On a trainer's belt drive, a roller presses on the slack strand to tension it. This piece carries the roller's stud and slides on a steel frame plate. Datum: the stud's axis in its middle setting, on the plate's face; forward is the direction of sliding.

- Stud: 8 mm tail, fixed for good, nothing proud on the plate side.
- Roller: 44 mm across, starts 5 mm above the plate; belt middle at 14.5 mm.
- Two M4 locking screws in the plate, 41.5 mm forward and 6.5 mm to each side.
- Travel: 7 mm back to tighten, 12.5 mm forward to free the belt.
- An M4 adjusting screw lies along the travel, 17 mm above the plate. It threads into a fixed part that ends 59 mm forward; its head must pull this piece back.
- Belt force: 330 N forward.
- A cover leaves 26 mm above the plate, and 85 mm forward with the piece let off.

10,000 a year, indoors, with sweat about.

A bent strip does both jobs: the flat slides on the plate and the upturned end takes the adjusting screw's head. It is stamped from 4 mm S235 and zinc plated against sweat. 4 mm leaves 1 mm under the roller.

The belt's 330 N acts 12.5 mm above the strip's middle, so the strip bends with 4.1 N m. It is 26 mm wide; between and beside the two slots 17 mm of steel remain, which gives about 91 MPa.

Two slots, 4.5 mm wide and 23.5 mm long, pass the M4 screws and stop the travel at both ends. Two side by side also keep the strip from turning.

The upturned end stands 70.5 mm forward and 24 mm high, with a 4.5 mm hole at 17 mm. Its inner face is 7.5 mm from the fixed part, just over the 7 mm of take-up. The stud's 8 mm hole is countersunk to 10 mm underneath, so the tail can be riveted flush.

CAD program (FreeCAD, mm):

```python
"""Idler bracket."""

import FreeCAD as App
import Part
from FreeCAD import Vector
import math

CLEAR = {4: 4.5, 5: 5.5, 8: 9}
IDLER_BEARING = (8, 22, 7)  # 608
BRACKET_T = 4
BRACKET_W = 26
BRACKET_FROM = -10
BRACKET_TO = 70.5
LOCK_AT, LOCK_SPAN, TAKE_UP, LET_OFF, ADJUSTER_H, TAB_H = 41.5, 13, 7, 12.5, 17, 24
STUD_RIVET_D = 10
LOCK_SCREWS = [(LOCK_AT, way * LOCK_SPAN / 2) for way in (-1, 1)]


def angle_strip(start, end, height):
    """A strip along X whose far end is bent up."""
    inside = end - BRACKET_T
    y = -BRACKET_W / 2
    bend_x, bend_z = end - 2 * BRACKET_T, 2 * BRACKET_T
    diagonal = math.sqrt(0.5)

    p1 = Vector(start, y, 0)
    p2 = Vector(bend_x, y, 0)
    p3 = Vector(end, y, bend_z)
    p4 = Vector(end, y, height)
    p5 = Vector(inside, y, height)
    p6 = Vector(inside, y, bend_z)
    p7 = Vector(bend_x, y, BRACKET_T)
    p8 = Vector(start, y, BRACKET_T)
    outer_mid = Vector(
        bend_x + 2 * BRACKET_T * diagonal, y, bend_z - 2 * BRACKET_T * diagonal
    )
    inner_mid = Vector(bend_x + BRACKET_T * diagonal, y, bend_z - BRACKET_T * diagonal)

    profile = Part.Wire([
        Part.LineSegment(p1, p2).toShape(),
        Part.Arc(p2, outer_mid, p3).toShape(),
        Part.LineSegment(p3, p4).toShape(),
        Part.LineSegment(p4, p5).toShape(),
        Part.LineSegment(p5, p6).toShape(),
        Part.Arc(p6, inner_mid, p7).toShape(),
        Part.LineSegment(p7, p8).toShape(),
        Part.LineSegment(p8, p1).toShape(),
    ])
    strip = Part.Face(profile).extrude(Vector(0, BRACKET_W, 0))

    # round the corners at both ends of the strip
    corners = []
    for edge in strip.Edges:
        box = edge.BoundBox
        at_end = box.XMax < start + 0.01 or box.ZMin > height - 0.01
        if at_end and box.YLength < 0.01:
            corners.append(edge)
    return strip.makeFillet(BRACKET_T, corners)


def slot(x, y, length, width):
    """A slot along X through the strip, centred on x, y."""
    r = width / 2
    half = length / 2 - r
    a = Vector(x - half, y - r, 0)
    b = Vector(x + half, y - r, 0)
    c = Vector(x + half, y + r, 0)
    d = Vector(x - half, y + r, 0)
    outline = Part.Wire([
        Part.LineSegment(a, b).toShape(),
        Part.Arc(b, Vector(x + half + r, y, 0), c).toShape(),
        Part.LineSegment(c, d).toShape(),
        Part.Arc(d, Vector(x - half - r, y, 0), a).toShape(),
    ])
    return Part.Face(outline).extrude(Vector(0, 0, BRACKET_T))


slots = [
    slot(x + (TAKE_UP - LET_OFF) / 2, y, TAKE_UP + LET_OFF + 4, CLEAR[4])
    for x, y in LOCK_SCREWS
]

# stud hole, countersunk 90 degrees from below
stud_hole = Part.makeCylinder(IDLER_BEARING[0] / 2, BRACKET_T)
countersink = Part.makeCone(STUD_RIVET_D / 2, 0, STUD_RIVET_D / 2)

adjuster_hole = Part.makeCylinder(
    CLEAR[4] / 2,
    BRACKET_T,
    Vector(BRACKET_TO - BRACKET_T, 0, ADJUSTER_H),
    Vector(1, 0, 0),
)

bracket = angle_strip(BRACKET_FROM, BRACKET_TO, TAB_H)
for tool in [stud_hole, countersink, *slots, adjuster_hole]:
    bracket = bracket.cut(tool)

result = bracket
Part.show(result)
```
